The top cover of a toy drone's body protects the circuit board. Datum: the board's top face at its centre, z up, nose toward -y. Sizes in mm.

- It meets the frame at z = 0 on a 32 × 50 outline with corners cut by 5.5.
- Frame seats of 3.4 diameter at (±11.8, ±22.5) reach down to z = -3. Screws of 1.2 rise through them to z = 0.6.
- A 6 mm push button at (0, -7.5) works a switch whose top is at z = 1.9. It must not tilt or fall out.
- An upright charging socket, 8.94 × 3.16, ends at z = 8, at (0, 20.4).
- A 6 × 6 × 4 foam must be pressed to 2.8 on a sensor at (-7.5, 0).
- A 3 mm lamp looks out at the nose, axis at z = -1.05.
- Blades sweep over the corners, above z = 9.9.
- Light weight matters. 200,000 a year.

ABS moulds into crisp facets and keeps its shape, and nothing here has to flex. The wall is 1 mm.

Two things need the most height: the button and the charging socket. The deck therefore stays at z = 4.6, and a hump and a tail rise to z = 8, level with the socket's mouth and at least 1.9 mm below the blades. The opening in the tail leaves 0.3 mm round the socket.

A collar, 3 mm long including the hump's roof and with a 6.2 mm bore, keeps the button upright. Its lower edge can stop a flange on the button.

Four posts of 3.2 mm reach down into the frame's seats. They locate the canopy and take the screws from below in 0.95 mm pilots, so no screw shows on top. A small ring hangs from the roof to z = 2.8 and presses the foam onto the sensor. The skirt is notched over the lamp. Posts, collar and ring all lie along the mould's pull.

The model, in CadQuery:

```python
"""Canopy."""

import math
import cadquery as cq

CORNERS = [(-1, -1), (1, -1), (1, 1), (-1, 1)]  # front left, front right, rear right, rear left
SCREW_L = 6
PILOT_D = 0.95
BODY_W = 32
BODY_CORNER = 5.5
BODY_DRAFT = 2
BODY_L = 50
FLOOR_Z = -5.4
POST_AT, POST_D, POST_SPLIT, POST_TOP = (11.8, 22.5), 3.2, -3, 2.6
SKIRT_H, DECK_Z, CANOPY_TOP = 3.2, 4.6, 8
CANOPY_WALL = 1
CANOPY_PILOT = SCREW_L + FLOOR_Z - POST_SPLIT + 0.8
SIDE_X, END_Y = BODY_W / 2, BODY_L / 2
RIM = [(0, -END_Y), (SIDE_X - BODY_CORNER, -END_Y), (SIDE_X, BODY_CORNER - END_Y),
       (SIDE_X, END_Y - BODY_CORNER), (SIDE_X - BODY_CORNER, END_Y), (0, END_Y)]
HUMP = [(0, -20.5), (5.5, -20.5), (10.3, -14), (14.3, 4), (14.3, 8), (0, 8)]
SKIRT_FACETS = [(a, b, 0, 90 - BODY_DRAFT) for a, b in zip(RIM, RIM[1:])]
DECK_FACETS = [(a, b, SKIRT_H, 20) for a, b in zip(RIM, RIM[1:])]
HUMP_FACETS = [(a, b, DECK_Z, slope) for a, b, slope in zip(HUMP, HUMP[1:], (37, 48, 48, 48, 88))]
TAIL_FACETS = [((0, 1), (12, 1), DECK_Z, 50), ((12, 1), (15, 4), DECK_Z, 55), ((15.2, 0), (15.2, 20), SKIRT_H, 77),
               ((14.4, 0), (14.4, 20), 6.6, 30), (RIM[3], RIM[4], SKIRT_H, 55), (RIM[4], RIM[5], DECK_Z, 35)]
BUTTON_AT = (0, -7.5)
BUTTON_D = 6
GUIDE_BORE, GUIDE_L = BUTTON_D + 0.2, 3  # a collar under the roof keeps the button upright
BEZEL_D, BEZEL_W, BEZEL_DEPTH = 11, 0.6, 0.2
LAMP_D = 3
BOARD_T = 0.8
BOARD_PLAY = 0.3
LAMP_Z = -BOARD_T - 0.25  # the nose lamp's legs lie on the board's underside
BARO_AT = (-7.5, 0)
FOAM_W = 6
FOAM_SQUEEZED = 2.8
USB_W = 8.94
USB_T = 3.16
USB_Y = 20.4


def lean(height, degrees):
    return abs(height) * math.tan(math.radians(degrees))


def four(x, y):
    return [(sx * x, sy * y) for sx, sy in CORNERS]


def posts(bottom_r, top_r, height, z=0):
    """Four tapered posts standing on height z."""
    post = cq.Solid.makeCone(bottom_r, top_r, height, pnt=cq.Vector(0, 0, z))
    return cq.Workplane("XY").pushPoints(four(*POST_AT)).eachpoint(lambda loc: post.moved(loc))


def faceted(facets, top, wall):
    """A block within the skirt, cut by the facets and their mirror images, all set in by wall."""
    block = cq.Workplane("XY").box(2 * BODY_W, 2 * BODY_L, top - wall, centered=(True, True, False))
    for a, b, z, slope in SKIRT_FACETS + facets:
        out = cq.Vector(b[1] - a[1], a[0] - b[0], 0).normalized() * math.sin(math.radians(slope))
        for side in (1, -1) if out.x else (1,):
            plane = cq.Plane(origin=(side * a[0], a[1], z),
                             normal=(side * out.x, out.y, math.cos(math.radians(slope))))
            outside = (cq.Workplane(plane).workplane(offset=-wall)
                       .rect(4 * BODY_L, 4 * BODY_L).extrude(4 * BODY_L))
            block = block.cut(outside)
    return block


def canopy_body(wall=0):
    """The low deck, the hump that carries the button, and the wider tail."""
    return (
        faceted(DECK_FACETS, DECK_Z, wall)
        .union(faceted(HUMP_FACETS, CANOPY_TOP, wall))
        .union(faceted(TAIL_FACETS, CANOPY_TOP, wall))
    )


def canopy_room():
    """The room under the canopy, less the posts, the button's guide and the ring that carries the barometer's foam."""
    rise = CANOPY_TOP - CANOPY_WALL - FOAM_SQUEEZED
    foam_at = cq.Vector(*BARO_AT, FOAM_SQUEEZED)
    ring = cq.Solid.makeCone(FOAM_W / 2 - 0.4, FOAM_W / 2 - 0.35, rise, pnt=foam_at)
    ring_bore = cq.Solid.makeCone(FOAM_W / 2 - 0.4 - CANOPY_WALL, FOAM_W / 2 - 0.45 - CANOPY_WALL, rise, pnt=foam_at)
    guide = (cq.Workplane("XY", origin=(*BUTTON_AT, CANOPY_TOP))
             .circle(GUIDE_BORE / 2 + CANOPY_WALL).extrude(-GUIDE_L))
    return (
        canopy_body(CANOPY_WALL)
        .cut(posts(POST_D / 2, POST_D / 2 + lean(CANOPY_TOP, 0.6), CANOPY_TOP))
        .cut(cq.Workplane(obj=ring))
        .union(cq.Workplane(obj=ring_bore))
        .cut(guide)
    )


def canopy_notch():
    """The opening in the skirt for the nose lamp."""
    return (
        cq.Workplane("XZ").workplane(offset=END_Y)
        .moveTo(0, LAMP_Z).circle(LAMP_D / 2 + BOARD_PLAY)
        .extrude(CANOPY_WALL + 0.4, both=True)
    )


pilots = (cq.Workplane("XY").workplane(offset=POST_SPLIT)
          .pushPoints(four(*POST_AT)).circle(PILOT_D / 2).extrude(CANOPY_PILOT))
button = cq.Workplane("XY", origin=(*BUTTON_AT, CANOPY_TOP))
bezel = button.circle(BEZEL_D / 2).circle(BEZEL_D / 2 - BEZEL_W).extrude(-BEZEL_DEPTH)
bore = (cq.Workplane("XY", origin=(*BUTTON_AT, CANOPY_TOP))
        .circle(GUIDE_BORE / 2).extrude(-GUIDE_L))
# the charging socket looks out of the tail
socket = (
    cq.Workplane("XY", origin=(0, USB_Y, CANOPY_TOP))
    .rect(USB_W + 2 * BOARD_PLAY, USB_T + 2 * BOARD_PLAY)
    .extrude(DECK_Z - CANOPY_TOP)
    .edges("|Z").fillet(1.5)
)

canopy = (
    canopy_body()
    # upper halves of the corner posts; they locate it in the frame
    .union(posts(POST_D / 2, POST_D / 2 - lean(POST_TOP, 2), POST_TOP))
    .union(posts(POST_D / 2 - 0.05, POST_D / 2, -POST_SPLIT, POST_SPLIT))
    .cut(canopy_room())
    .cut(canopy_notch())
    .cut(pilots)
    .cut(bezel)
    .cut(bore)
    .cut(socket)
)

result = canopy
```
